Inside a trunking length that reverses its four 800 A, 690 V conductors, each outermost one runs from the joint to the middle, where it meets a cross link. With x from the middle, y from the centreline and z from mid-height, it lies in a lane centred on y = 10.5, with the next bar's metal at y = 6.5 and a housing liner at y = 14; the link sits on its top edge, z = 60, from x = -52 to 52, while a bar from the opposite end uses the same lane and leaves by the bottom edge over the same length without touching. Beyond the housing end at x = 370 it becomes a 6 x 120 blade centred on y = 25.5, its last 50 mm bare up to x = 456, and enters a slot that stands 5 mm open when empty; it must survive 35 kA for 1 s and weigh at most 1 kg, and 1,600 are made a year.

Mass decides the metal. The bar holds about 330 cm³, which is 0.9 kg in aluminium 1350 and 2.9 kg in copper. At 6 x 120 it carries 800/720 = 1.1 A/mm², and 35 kA gives 49 A/mm², for a rise of about 35 K in 1 s.

It is sawn from extruded flat, bent, then milled.

- **Inner end:** a 45 degree cut runs from a nose 4 mm high at x = -52 to the bottom edge at x = 64. The link gets top edge along all of its 104 mm but the nose's 2.5 mm rounded corner, and an opposite bar cut the same way stays 5.7 mm off.
- **Fan:** the bar moves out 15 mm between x = 378 and 401, clear of the housing. The bends have a 9 mm inside radius, 1.5 times the thickness.
- **Tip:** the last 4 mm tapers to 3 mm thick, so that it finds the 5 mm slot.
- **Edges:** rounded to 1.5 mm, because the 0.25 mm epoxy coat would thin on a sharp edge.

The contact end is copper plated instead of coated.

The part in FreeCAD (millimetres):

```python
"""Outer bar. The brief's distances y from the centreline run towards -y here."""

import math

import FreeCAD as App
import Part
from FreeCAD import Vector

BAR_T, BAR_H, BAR_R, EDGE_R = 6, 120, 9, 1.5
EPOXY, FILM, WRAP_X = 0.25, 0.25, 76
POLE_PITCH = 17
FAN_X = 378
FAN_END_X = 401
TIP_X = 456
OUTER_GAP = 8
OUTER_LAP = 104
INNER_GAP, INNER_LAP, RELIEF = 16, 86, 5  # for the inner bars only, not used in this one
CORNER_R, RELIEF_R = 2.5, 6
LEAD_L = 4
LEAD_T = 1.5
WRAP = EPOXY + FILM
STACK_PITCH = BAR_T + 2 * WRAP


def rounded(corners, radii, closed=True):
    """Wire through the corners, each rounded to its radius; 0 keeps it sharp."""
    count = len(corners)
    bends = []
    for i, (corner, radius) in enumerate(zip(corners, radii)):
        if not radius:
            bends.append((corner, None, corner))
            continue
        back = (corners[i - 1] - corner).normalize()
        ahead = (corners[(i + 1) % count] - corner).normalize()
        half = back.getAngle(ahead) / 2
        reach = radius / math.tan(half)
        middle = corner + (back + ahead).normalize() * (radius / math.sin(half) - radius)
        bends.append((corner + back * reach, middle, corner + ahead * reach))
    edges = []
    for i, (start, middle, end) in enumerate(bends):
        if middle is not None:
            edges.append(Part.Arc(start, middle, end).toShape())
        if closed or i < count - 1:
            edges.append(Part.LineSegment(end, bends[(i + 1) % count][0]).toShape())
    return Part.Wire(edges)


def fan(inner):
    """Corners of a bar's middle line, from the crossover to its tip."""
    place, x = (-0.5, FAN_X + 1) if inner else (-1.5, FAN_X)
    return [(WRAP_X, place * STACK_PITCH), (x, place * STACK_PITCH), (FAN_END_X, place * POLE_PITCH), (TIP_X, place * POLE_PITCH)]


def leg(inner):
    """Flat bar with rounded edges, fanned at the joint."""
    corners = [Vector(x, y, 0) for x, y in fan(inner)]
    bend_r = BAR_R + BAR_T / 2
    path = rounded(corners, [0, bend_r, bend_r, 0], closed=False)
    t, h = BAR_T / 2, BAR_H / 2
    section = rounded([corners[0] + Vector(0, y, z) for y, z in [(-t, -h), (t, -h), (t, h), (-t, h)]], [EDGE_R] * 4)
    return path.makePipeShell([section], True, False)


def mitre(inner):
    """A bar's end in the crossover, cut at 45 degrees; the inner ones are relieved under the cross link"""
    h, tip, gap = BAR_H / 2, (INNER_LAP if inner else OUTER_LAP) / 2, (INNER_GAP if inner else OUTER_GAP) / 2
    root = (h + gap - RELIEF, h - RELIEF)
    top = [(h + gap, h), root, (-tip, h - RELIEF)] if inner else [(-tip, h)]
    corners = [(-tip, tip + gap), (h + gap, -h), (WRAP_X, -h), (WRAP_X, h), *top]
    radii = [0 if c[0] == WRAP_X else RELIEF_R if c == root else CORNER_R for c in corners]
    return Part.Face(rounded([Vector(x, 0, z) for x, z in corners], radii))


inner = False

(_, stack_y), *_, (_, pole_y) = fan(inner)
end = mitre(inner).translated(Vector(0, stack_y - BAR_T / 2, 0)).extrude(Vector(0, BAR_T, 0))
rims = [
    e for e in end.Edges
    if abs(e.CenterOfMass.y - stack_y) > BAR_T / 4 and e.CenterOfMass.x < WRAP_X - 0.01
]
end = end.makeFillet(EDGE_R, rims)
bar = end.fuse(leg(inner)).removeSplitter()

# the tapered tip finds its slot
lead = Part.Face(Part.makePolygon([
    Vector(TIP_X, pole_y + BAR_T / 2, -BAR_H),
    Vector(TIP_X - LEAD_L, pole_y + BAR_T / 2, -BAR_H),
    Vector(TIP_X, pole_y + BAR_T / 2 - LEAD_T, -BAR_H),
    Vector(TIP_X, pole_y + BAR_T / 2, -BAR_H),
])).extrude(Vector(0, 0, 2 * BAR_H))
bar = bar.cut(lead).cut(lead.mirror(Vector(0, pole_y, 0), Vector(0, 1, 0)))

result = bar
Part.show(result)
```
